A laser scanner on top of a drone needs a window all round it that keeps rain and spray out and survives a knock from a branch.

Take the top face of the scanner's body as zero. That face is 44 mm across and pushes the window upward. The scanning head stands on it, 26 mm across and 16.7 mm high, and looks out sideways through 360° in near infrared. Above is the drone's cover, with a 40.5 mm hole in a lip whose underside is at 3 mm and whose top is at 5.2 mm. An O-ring of 41 mm bore and 2 mm cord has to seal against that underside. Below the lip there is room for 50 mm of diameter at zero, narrowing to 45 mm at the lip.

The beam should meet the same thickness in every direction. Quantity: 100 a year.

The beam has to cross an even, clear wall, so I mould the dome in polished steel instead of machining it, which would leave tool marks to polish out inside and outside. Polycarbonate takes the knocks better than acrylic; the grade is tinted but passes the scanner's infrared.

The wall is 1.5 mm all round. Up to 10 mm the sides are nearly upright, leaning in by only 1.6°, which is enough draft to release both mould halves. A large radius, 15.5 mm outside, leads into the top. The inside is 23.7 mm high, 7 mm above the scanning head.

At the foot is a flange 45 mm across and 1.5 mm thick. The scanner's body pushes on it from below, and the remaining 1.5 mm under the lip squeezes the 2 mm cord by a quarter. No screw goes through the plastic. The gate is at the flange's edge, outside the beam.

CAD program (build123d, mm):

```python
"""Dome."""

from build123d import *

CUT = Mode.SUBTRACT
UP = (Align.CENTER, Align.CENTER, Align.MIN)
DOME_Z = 188.5
DOME_D = 40
DOME_H = 20
DOME_FLANGE_D = 45
DOME_FLANGE_Z = 183.3
DOME_FLANGE_T = 1.5
DOME_WALL = 1.5


def rounds(places, d, z0, z1, mode=Mode.ADD):
    """A post, or a hole, from z0 to z1 at each place."""
    with Locations(*places), Locations((0, 0, min(z0, z1))):
        Cylinder(d / 2, abs(z1 - z0), align=UP, mode=mode)


HERE = [Location()]


def dome_body(inset):
    r, top = DOME_D / 2 - inset, DOME_Z + DOME_H - inset - DOME_FLANGE_Z
    with BuildPart() as body:
        with BuildSketch(Plane.XZ) as section:
            Polygon((0, 0), (r + 0.2, 0), (r - 0.5, top), (0, top), align=None)
            fillet(section.vertices().group_by(Axis.Y)[-1].sort_by(Axis.X)[-1], 15.5 - inset)
        revolve(axis=Axis.Z)
    return body.part


with BuildPart() as dome:
    add(dome_body(0))
    rounds(HERE, DOME_FLANGE_D, 0, DOME_FLANGE_T)
    add(dome_body(DOME_WALL), mode=CUT)

result = dome.part
```
